Close the rear of a robot cell's base. The opening between posts and rails is 710 mm wide and 483 mm high. All four sides have grooves 9 mm deep, lined with a U-shaped rubber gasket for 4 mm sheet.

Seen from outside, with the datum at the middle of the opening's lower edge, three items are mounted through it:
- an M16 cable gland, 250 mm left and 440 mm up
- a 22 mm emergency stop button, 130 mm left and 425 mm up
- a 16 mm push button, 80 mm left and 425 mm up

Only wiring of 24 V or less lies behind it. The buttons are pressed by hand. The room is indoors, and the panel must look clean in white without painting. Ten are needed a year.

White ABS sheet needs no paint, and a CNC router cuts outline and holes in one go, so ten panels a year need no tool. A laser is not used: it melts and chars the edges, and ABS gives off hydrogen cyanide as it burns. The gasket sets the thickness at 4 mm.

The sheet laps 7 mm into each groove. That makes it 724 × 497 mm and leaves 2 mm at the groove's floor for the gasket's web and for growth with heat.

The holes are 16.3 mm for the gland and the push button, and 22.5 mm for the stop button, so threads pass without filing. The stop button's centre is 58 mm below the upper rail. There the gasketed edge supports the sheet; at mid-height the same push would bend it much further. No ribs or folds are added, because the frame holds all four edges.

The model, in build123d:

```python
"""Base back."""

import math
from build123d import *

PROFILE = 40
WIDE_RAIL = 80
PANEL_T = 4
PANEL_LAP = 7
POST_PITCH, FRAME_TOP, SILL_TOP, LOW_RAIL_Z = 750, 1505, 727, 124
RAIL_LENGTH = POST_PITCH - PROFILE
LOW_RAIL_TOP = LOW_RAIL_Z + WIDE_RAIL / 2
CONSOLE_PITCH = 420
DESK_Z = 927
DESK_SLOPE = 20
BUTTON_HOLE = 16
SIDE_RAIL = CONSOLE_PITCH - PROFILE
DESK_BACK_Z = DESK_Z + SIDE_RAIL * math.tan(math.radians(DESK_SLOPE))


def cos(angle):
    return math.cos(math.radians(angle))


def polygon(points, plane=Plane.XY):
    with BuildSketch(plane) as shape:
        with BuildLine():
            Polyline(*points, close=True)
        make_face()
    return shape.sketch


SLOPE_DROP = PROFILE / cos(DESK_SLOPE)
OPENINGS = {  # width, and height at the left and right edge
    "base": (RAIL_LENGTH, *[SILL_TOP - WIDE_RAIL - LOW_RAIL_TOP] * 2),
    "guard": (RAIL_LENGTH, *[FRAME_TOP - PROFILE - SILL_TOP] * 2),
    "back": (RAIL_LENGTH, *[DESK_BACK_Z - WIDE_RAIL - LOW_RAIL_TOP] * 2),
    "side": (SIDE_RAIL, DESK_Z - SLOPE_DROP - LOW_RAIL_TOP, DESK_BACK_Z - SLOPE_DROP - LOW_RAIL_TOP),
}
GLAND_HOLE = 16.3
STOP_HOLE = 22.5
BASE_GLAND = (-250, 440)
REAR_STOP_AT = (-130, 425)
RELEASE_AT = (-80, 425)  # held down, a button beside the rear stop lifts the brakes, so that the slides can be moved by hand


def opening(name, lap):
    width, left, right = OPENINGS[name]
    with BuildSketch() as shape:
        offset(polygon([(-width / 2, 0), (width / 2, 0), (width / 2, right), (-width / 2, left)]), lap, kind=Kind.INTERSECTION)
    return shape.sketch


name = "base"
rounds = [([BASE_GLAND], GLAND_HOLE), ([REAR_STOP_AT], STOP_HOLE), ([RELEASE_AT], BUTTON_HOLE + 0.3)]

with BuildPart() as sheet:
    extrude(opening(name, PANEL_LAP), PANEL_T / 2, both=True)
    for places, d in rounds:
        with Locations(*places):
            Cylinder(d / 2, PANEL_T, mode=Mode.SUBTRACT)

result = sheet.part
```
